A heated block with six glass cells hangs below a horizontal axis and tilts by 30°. A piece at each end joins the block to its shaft. One design must serve both ends of two blocks: 240 a year.

From the axis, x across and z up:
- Shaft: 10 mm. At one end it is a pressed-in stub, at the other a motor shaft with a flat.
- Block's end face: x from -40 to -14, z from -72 to -42, with M4 tapped holes at (-34, -59) and (-20, -48).
- Stop: at full tilt a fixed pin meets this piece on the line x = -12, at z = -60.
- Torque: 4 N m at peak. The cells must return to the same place every time.
- Gap between block and bearing plate: 11 mm at the stub's end, more at the motor's.
- Temperature: up to 45 °C.

The piece carries torque from a shaft to a block that hangs some 60 mm away, within an 11 mm gap. A flat plate does it: 8 mm aluminium 6061, laser cut, drilled in a jig and anodised. All holes in its face go right through, so one pattern fits all four places.

Screws in 4.5 mm holes could slip. Two 4 mm dowels fix the angle, in seats reamed through plate and block together. They are 22 mm apart, so 4 N m loads each with about 182 N, or 15 MPa in shear.

The 10 mm bore takes the pressed stub. A tapped M4 hole from the top edge reaches the bore, for a set screw on the motor shaft's flat; 8 mm of plate leaves 2 mm on each side of it.

Below the neck, the edge at x = -12 is straight, and this is the face that lands on the stop pin.

The part in build123d (millimetres):

```python
"""Cheek."""

from build123d import *

DOWEL_D = 4
DOWEL_IN = 7
BLOCK_BACK = -40
BLOCK_WEB = -72
CHEEK_T = 8
CHEEK_EDGE = -12
CHEEK_HOLES = [(-34, -59), (-20, -48)]
CHEEK_PINS = [(-35, -47), (-19, -62)]
X, Y, Z = Vector(1, 0, 0), Vector(0, 1, 0), Vector(0, 0, 1)
CUT = Mode.SUBTRACT
CLEARANCE = {2.5: 2.9, 3: 3.4, 4: 4.5, 5: 5.5, 6: 6.6}


def facing(point, way, x_dir=None):
    return Plane(point, x_dir=x_dir, z_dir=way).location


def about(middle, width):
    return middle - width / 2, middle + width / 2


def slab(axis, span, corners, mode=Mode.ADD):
    """An outline of corners (u, v) or (u, v, radius), extruded over span along X (y, z), Y (x, z) or Z (x, y)."""
    plane = Plane.YZ if axis is X else Plane.XZ if axis is Y else Plane.XY
    with BuildSketch(plane.offset(span[0] * plane.z_dir.dot(axis))) as outline:
        Polygon(*[c[:2] for c in corners], align=None)
        for c in corners:
            if c[2:] and c[2]:
                fillet(outline.vertices().sort_by_distance((*c[:2], 0))[0], c[2])
    extrude(outline.sketch, span[1] - span[0], dir=axis, mode=mode)


def pins(d, length, points, way, mode=Mode.ADD):
    with Locations(*[facing(p, way) for p in points]):
        Cylinder(d / 2, length, align=(Align.CENTER, Align.CENTER, Align.MIN), mode=mode)


def holes(d, depth, points, way):
    pins(d, depth, points, way, CUT)


def sinks(d, points, way, depth):
    with Locations(*[facing(p, way) for p in points]):
        Cone(d / 2, d / 2 - depth, depth, align=(Align.CENTER, Align.CENTER, Align.MIN), mode=CUT)


def seats(d, depth, points, way):
    """H7 bores with a 0.5 lead-in."""
    holes(d, depth, points, way)
    sinks(d + 1, points, way, 0.6)


def dowel_seats(points, way, depth=DOWEL_IN + 2):
    seats(DOWEL_D, depth, points, way)


def make_cheek():
    span, back, foot = about(0, CHEEK_T), BLOCK_BACK - 3, BLOCK_WEB - 2
    with BuildPart() as p:
        slab(Y, span, [(12, 14, 8), (-16, 14, 8), (back, -44, 4), (back, foot, 3), (CHEEK_EDGE, foot, 3), (CHEEK_EDGE, -42, 6), (12, -14, 8)])
        seats(10, CHEEK_T, [(0, span[0], 0)], Y)
        holes(4, 14, [(0, 0, 14)], -Z)
        holes(CLEARANCE[4], CHEEK_T, [(x, span[0], z) for x, z in CHEEK_HOLES], Y)
        dowel_seats([(x, span[0], z) for x, z in CHEEK_PINS], Y, CHEEK_T)
    return p.part


result = make_cheek(*())
```
